Behind the flexible front film of a vehicle unit, a small slider has to pass a finger's push to a tact switch, 3,000 a year, at -30 to 60 °C. The film leans back 10° from vertical, is self-adhesive on its back and must stay free to flex round the key; the push is horizontal. From the film's back at the key's centre, the switch plunger's tip is 4.35 mm in and closes after 0.25 mm at 1.6 N. The housing guides the slider in a 3.3 mm bore, behind a 7.8 mm round pocket with a flat 3.15 mm above centre, whose floor is parallel to the film and 2.05 mm behind it. A level slot across the pocket, 9.5 mm long and 2.5 mm high, leaves room for a gate mark at either side of the slider. The pocket opens into a 17 mm dish, 0.75 mm deep, over which the film flexes. The whole stroke may need 0.75 mm when tolerances add up.

A push on a leaning film has to become a straight push on a switch. The key is ABS, made in a two-plate mould that parts along the back of its flange and pulls straight.

Its 3 mm stem runs in the bore with 0.3 mm of play and ends 4.3 mm behind the film, 0.05 mm short of the plunger. The end has a 0.3 mm radius.

The flange and pad are cut at 10° so that they lie parallel to the film. That only works if the key cannot turn, so the 7.5 mm flange has a flat to match the pocket's. Only a 3.5 mm pad, 0.25 mm high, touches the film and sticks to it, which leaves the film free to flex round it. The flange's back lies 1.25 mm behind the film, so it meets the pocket floor after 0.8 mm, just beyond the longest stroke needed.

The model, in FreeCAD:

```python
"""Key top. The origin is on the film's back at the key's centre; +z points level out toward the finger, and +y up."""

import math

import FreeCAD as App
import Part
from FreeCAD import Vector

PANEL_LEAN = 10
KEY_PAD_D = 3.5
KEY_PAD_H = 0.25
KEY_FLANGE_D = 7.5
KEY_FLANGE_T = 1
KEY_FLAT = 3
KEY_STEM_D = 3
KEY_STEM = 4.3
KEY_BACK = KEY_PAD_H + KEY_FLANGE_T
KEY_FACE = App.Placement(
    Vector(0, 0, 0), App.Rotation(Vector(1, 0, 0), -PANEL_LEAN)
)  # the film's back, as the key sees it


def flatted(d, flat):
    """A circle with a flat toward +y, against turning."""
    x = math.sqrt((d / 2) ** 2 - flat**2)
    left = Vector(-x, flat, 0)
    right = Vector(x, flat, 0)
    arc = Part.Arc(left, Vector(0, -d / 2, 0), right).toShape()
    line = Part.makeLine(right, left)
    return Part.Face(Part.Wire([arc, line]))


middle = KEY_BACK - KEY_FLANGE_T / 2

flange_slab = Part.makeBox(20, 20, KEY_FLANGE_T, Vector(-10, -10, -KEY_BACK))
flange_slab.Placement = KEY_FACE
flange = flatted(KEY_FLANGE_D, KEY_FLAT)
flange.translate(Vector(0, 0, -3))
flange = flange.extrude(Vector(0, 0, 6)).common(flange_slab)

pad_slab = Part.makeBox(20, 20, 10, Vector(-10, -10, -10))
pad_slab.Placement = KEY_FACE
pad = Part.makeCylinder(KEY_PAD_D / 2, 3, Vector(0, 0, -middle)).common(pad_slab)

stem = Part.makeCylinder(KEY_STEM_D / 2, KEY_STEM - middle, Vector(0, 0, -KEY_STEM))
stem = stem.makeFillet(
    0.3, [e for e in stem.Edges if e.BoundBox.ZMax < -KEY_STEM + 0.01]
)

result = flange.fuse(pad).fuse(stem).removeSplitter()
Part.show(result)
```
